A 28.2 kg switch hangs on the two rails of a busway. At each side of its enclosure a bracket rests on the front of both rails, and two bolted hooks clamp it there. Measure heights from the outlet's centre, depth from the rails' front face, and width from the enclosure's side wall.

- Rails: from 91 to 95 mm above and below centre.
- Side wall: M6 threads at heights -70, 0 and 70, 23 mm in front of the rail face.
- Hook bolts: M8, at heights ±110, 21 mm out from the wall. A fitter may tighten them fully, to about 16 kN.
- Hook heels: 8 mm thick, they press on the bracket's back at ±138. Each has a tongue 10 x 8 mm and 3 mm high, which must be kept from turning.
- Room: 87 mm out from the wall; a handle passes 52 mm in front of the rails.
- Indoors; 3,000 a year, the same piece for both sides.

Each bolt pulls between the rail and the hook's heel, so it tries to fold the bracket. At 16 kN the rail takes 16 x 28 / 45 = 10 kN, 17 mm from the bolt, or 170 N·m. A flat 4 mm strip, 26 mm wide beside the hole, has only 69 mm³ to resist that and would bend at once.

The bracket is therefore an angle, folded along its whole 300 mm. The leg on the wall stands 33 mm high, takes the three M6 screws and stiffens the leg that lies on the rails. That one reaches 35 mm out, enough for the bolt heads.

Two 9 mm holes take the bolts. Beyond them, slots of 11 x 9 mm receive the hooks' tongues with 1 mm of play, so a tightened hook cannot swing off its rail.

Everything is symmetrical about the middle, so one piece turned round serves both sides. One laser-cut outline and one bend in S355 need no die at 3,000 a year. Zinc plating is enough indoors.

The part in CadQuery (millimetres):

```python
"""Hanger bracket, as it sits on the right side.

x runs out from the switch's middle, so the side wall's face is at x = BOX_X = 213;
y is the height from the outlet's centre, and z the distance in front of the rails' face.
"""

import cadquery as cq

WIDTH = 432
SHEET = 1.5
LEVER = 4
BOX_X = WIDTH / 2 - 2 * SHEET
M6_HOLE = 6.6
RAIL_OUT = 95
HANGER_X = 234
HANGER_Y = RAIL_OUT + 15
HANGER_T = 8
HEEL = 28
TONGUE = (10, 3)
HANGER_BOLT = 8
SIDES = (-1, 1)
HANGER_SCREWS = [(y, 23) for y in (-70, 0, 70)]

bracket = (
    cq.Workplane("XZ")
    .moveTo(BOX_X, 33)
    .lineTo(BOX_X, 2 * LEVER)
    .tangentArcPoint((2 * LEVER, -2 * LEVER))
    .lineTo(HANGER_X + 14, 0)
    .lineTo(HANGER_X + 14, LEVER)
    .lineTo(BOX_X + 2 * LEVER, LEVER)
    .tangentArcPoint((-LEVER, LEVER))
    .lineTo(BOX_X + LEVER, 33)
    .close()
    .extrude(HANGER_Y + HEEL + 12, both=True)
    .edges("|Z")
    .edges(">X")
    .fillet(5)
)

bracket = (
    bracket.copyWorkplane(cq.Workplane("YZ"))
    .pushPoints(HANGER_SCREWS)
    .circle(M6_HOLE / 2)
    .cutThruAll()
)

bracket = (
    bracket.copyWorkplane(cq.Workplane("XY"))
    .pushPoints([(HANGER_X, s * HANGER_Y) for s in SIDES])
    .circle((HANGER_BOLT + 1) / 2)
    .cutThruAll()
)

bracket = (
    bracket.copyWorkplane(cq.Workplane("XY"))
    .pushPoints([(HANGER_X, s * (HANGER_Y + HEEL)) for s in SIDES])
    .rect(TONGUE[0] + 1, HANGER_T + 1)
    .cutThruAll()
)

result = bracket
```
